Each rotor of a hire drone sits at the end of an arm that unplugs for transport. This part joins the arm's root fitting to the rotor's mount, for the rotors that turn clockwise. All lengths are from its inner end.

- Root fitting: a bore of 25.2 mm, 40 mm deep, bonded. A 4 mm pin crosses it from top to bottom at 26 mm.
- Rotor mount: clamps on a 25 mm diameter from 351 to 365 mm. Its 3 mm locating pin enters from below at 358 mm. The pin must sit 3° clockwise from straight down, seen from the outer end, because it sets the rotor's lean.
- Leads inside: two of 3.4 mm, one of 1.8 and two of 1.2, past the cross pin.
- Load at 403 mm: 35 N up at full thrust, 55 N down in a hard landing.
- Rain, -25 to 50 °C, rough handling.
- 450 a year. Low weight matters, since every gram is lifted.

The neighbours set the 25 mm outside diameter; wall and material are open. The worst section is at the cross pin, where both holes lie in the most stressed fibres. The landing gives 55 × 377 = 20.7 N m there. A 1 mm wall has 341 mm³ left beside the holes, so the stress is 61 MPa. That is low for 7075, and leaves something for knocks. A 2 mm wall would nearly double the weight, from 77 to 148 g, for strength that isn't needed.

The tube is sawn to 364 mm, so it ends 1 mm inside the clamp and never stands proud of it. One jig drills both holes: 4.1 mm through both walls for the cross pin, and 3.1 mm through the lower wall only for the mount's pin. The 3° between them is built into the jig, so no one has to set the rotor's lean at assembly. But the tube for anticlockwise rotors differs only in having its 3° on the other side, and without a mark nothing tells the two apart. The wrong one fits, leans its rotor 6° off and turns the thrust against the yaw torque. So this one has the letters CW on top at 300 mm, 5 mm high and 0.2 mm deep, engraved while the tube is still in the jig. The landing gives 55 × 103 = 5.7 N m there, and even a wall of 0.8 mm all round would bear that at 16 MPa. Paint protects the outside from 40 to 351 mm. Both ends are masked, since glue would hold only to the paint, and the clamp's 25 mm leaves no room for it. Before painting, the drilled tube is dipped in a conversion coat, which protects the inside, the holes and the ends.

The part in FreeCAD (millimetres):

```python
"""Arm tube CW."""

import FreeCAD as App
import Part
from FreeCAD import Vector

ROTOR_R = 600
CANT = 3  # each rotor leans about its arm, so that its thrust adds to its yaw torque
CW = -1
MOUTH_R = 230
KEY_X = -7
KEY_SLOT_W = 4.1
TUBE_D = 25
TUBE_WALL = 1
TUBE_L = 364
TUBE_START = -33
TUBE_PIN_HOLE = 3.1
MARK_X = 300  # engraved letters tell this tube from the one for anticlockwise rotors
MARK_H = 5
MARK_LINE = 0.6
MARK_DEPTH = 0.2
SADDLE_X = -45


def tube_pins(hand):
    """The key pin, and the pin that sets the rotor's cant: each one's hole and its depth, place along the tube and angle round it."""
    return [(KEY_SLOT_W, TUBE_D, KEY_X - TUBE_START, 0),
            (TUBE_PIN_HOLE, 2 * TUBE_WALL, ROTOR_R + SADDLE_X - MOUTH_R - TUBE_START, hand * CANT + (180 if hand == CW else 0))]


def rod(radius):
    """A cylinder as long as the tube, with its seam at the side, clear of the holes and letters."""
    cylinder = Part.makeCylinder(radius, TUBE_L, Vector(0, 0, 0), Vector(1, 0, 0))
    return cylinder.rotated(Vector(0, 0, 0), Vector(1, 0, 0), 90)


def hand_mark():
    """The letters CW, which read outwards along the top of the tube and are equally deep all over its curve."""
    centre = Vector(MARK_X - 2.8, 0, 0)
    c = Part.makeCylinder(MARK_H / 2, TUBE_D, centre)
    c = c.cut(Part.makeCylinder(MARK_H / 2 - MARK_LINE, TUBE_D, centre))
    c = c.cut(Part.makeBox(MARK_H, MARK_H / 2, TUBE_D, centre - Vector(0, MARK_H / 4, 0)))
    strokes = []
    for x, lean in ((0.9, 13), (2.1, -13), (3.3, 13), (4.5, -13)):  # the strokes of the W
        stroke = Part.makeBox(MARK_LINE, MARK_H, TUBE_D, Vector(-MARK_LINE / 2, -MARK_H / 2, 0))
        stroke.Placement = App.Placement(Vector(MARK_X + x, 0, 0), App.Rotation(Vector(0, 0, 1), lean))
        strokes.append(stroke)
    w = strokes[0].multiFuse(strokes[1:]).removeSplitter()
    core = rod(TUBE_D / 2 - MARK_DEPTH)
    return [c.cut(core), w.cut(core)]


hand = CW

tube = rod(TUBE_D / 2).cut(rod(TUBE_D / 2 - TUBE_WALL))
for hole, depth, x, angle in tube_pins(hand):
    # 1 mm longer at each end, to run clear of the tube's wall
    pin = Part.makeCylinder(hole / 2, depth + 2, Vector(x, 0, TUBE_D / 2 + 1), Vector(0, 0, -1))
    tube = tube.cut(pin.rotated(Vector(0, 0, 0), Vector(1, 0, 0), angle))
for letter in hand_mark():
    tube = tube.cut(letter)

result = tube.removeSplitter()
Part.show(result)
```
